Design the floor of a bench instrument's case, 28 mm up. Places are (x,y) in mm from the chamber axis, x right and y back.

- Steel side walls: 506 mm apart inside. At the back their flanges turn in at y 221 to 223, leaving 462 mm between them, with a 2 mm inside bend.
- Front sheet: inner face at y -288.
- Four M8 feet at (±241,-260) and (±241,192) carry 60 kg. They screw into M8 weld nuts, DIN 929, on top of the floor.
- Controls chassis, 8 mm above the floor: six standoffs with 7.1 mm barrels, at x -195 and 215, y -220, -75 and 185.
- Twelve M4 screws under the chassis, heads 7.6 mm, must come out with it in place: (20,-175), (170,-175), (20,-125), (170,-125), (-127.5,169), (-58.5,187), (-127.5,83), (-58.5,101), (34,127), (50,143), (-113,47), (-97,63).
- A 6 mm drain hose passes at (230,0).
- A fan at the rear left blows in up to 64 m³/h, which must cross the controls and leave below.
- Yearly need: 30.

Everything the floor does can be done by a flat sheet with holes, so it is laser cut from 2 mm DC01 and welded into the steel case.

It fills the 506 mm between the walls. At the back the full width stops at y 219, where the flanges' bends begin, and a tongue 461 mm wide runs on between the flanges to y 223.

The air comes in at the rear left, so its way out lies at the front, at the far end of the controls. There are 28 slots of 50 x 4 mm, about 55 cm² together. At 64 m³/h the air leaves at 0.0178 / 0.0055 = 3.2 m/s.

Each of the twelve screws under the chassis has a 9 mm hole below it. Its 7.6 mm head drops through, so a unit can be changed without pulling the chassis. The feet's axes lie 12 mm from the side walls, so their load goes almost straight into the walls.

The feet's holes are 10.5 mm, to take the collar that centres an M8 weld nut. The usual 9 mm clearance hole for M8 would be 1.5 mm too small for the collar, and the nuts couldn't seat.

The model, in CadQuery:

```python
"""Floor, its underside on z = 0. The cooling air leaves by slots at the front, so that it crosses the controls on its way from the fan at the rear left"""

import math
import cadquery as cq


def sin(degrees):
    return math.sin(math.radians(degrees))


def cos(degrees):
    return math.cos(math.radians(degrees))


def tan(degrees):
    return math.tan(math.radians(degrees))


def corners(width, height, centre=(0, 0)):
    return [(centre[0] + i * width / 2, centre[1] + j * height / 2) for i, j in ((-1, -1), (1, -1), (1, 1), (-1, 1))]


def around(centres, points):
    return [(x + u, y + v) for x, y in centres for u, v in points]


WELD_NUT_HOLE = 10.5  # takes the centring collar of a DIN 929 M8 nut
CASE_W, CASE_BACK, CASE_FLOOR, CASE_TOP, BROW_Y = 510, 225, 28, 290, -255
SLOPE = 24
SLOPE_L = 200
CHIN = 30
SHEET, BEND_R = 2, 2
NOSE = (BROW_Y - SLOPE_L * sin(SLOPE), CASE_TOP - SLOPE_L * cos(SLOPE))
CHIN_Y = NOSE[0] + (NOSE[1] - CASE_FLOOR) * tan(CHIN)
INNER_W = CASE_W - 2 * SHEET
INNER_BACK = CASE_BACK - SHEET
BACK_FLANGE = 24
FEET = [(x, y) for x in (-241, 241) for y in (-260, 192)]
VENT_AT, VENT_SLOT, VENT_PITCH, VENT_COUNT = (0, -256), (50, 4), (58, 10), (7, 4)  # in the floor
CHASSIS_SCREWS = [(x, y) for x in (-195, 215) for y in (-220, -75, 185)]
SUPPLY_AT = (95, -150)
SUPPLY_SCREWS = corners(150, 50)
FLOW_CONTROLLERS, FLOW_SCREWS = [(-93, 178), (-93, 92)], [(-34.5, -9), (34.5, 9)]
SOLENOIDS, SOLENOID_SCREWS = [(42, 135), (-105, 55)], [(-8, -8), (8, 8)]  # process gas, vent
PAN_DRAIN = (230, 0)
UNIT_SCREWS = around([SUPPLY_AT], SUPPLY_SCREWS) + around(FLOW_CONTROLLERS, FLOW_SCREWS) + around(SOLENOIDS, SOLENOID_SCREWS)
KEY_HOLE = 9

front = CHIN_Y + SHEET / cos(CHIN)
floor = cq.Workplane("XY", origin=(0, front, 0)).box(
    INNER_W, INNER_BACK - BEND_R - SHEET - front, SHEET, centered=(True, False, False)
)
tongue = cq.Workplane("XY", origin=(0, INNER_BACK - 10, 0)).box(
    CASE_W - 2 * BACK_FLANGE - 1, 10, SHEET, centered=(True, False, False)
)  # tongue between the walls' flanges

result = (
    floor.union(tongue)
    .faces(">Z").workplane(origin=(0, 0, 0))
    .pushPoints(FEET).hole(WELD_NUT_HOLE)
    .pushPoints(CHASSIS_SCREWS).hole(7.1)  # for clinch standoffs
    .pushPoints(UNIT_SCREWS).hole(KEY_HOLE)  # a unit is unscrewed with the chassis left in
    .pushPoints([PAN_DRAIN]).hole(KEY_HOLE)
    .faces(">Z").workplane(origin=(*VENT_AT, 0))
    .rarray(*VENT_PITCH, *VENT_COUNT).slot2D(*VENT_SLOT).cutThruAll()
)
```
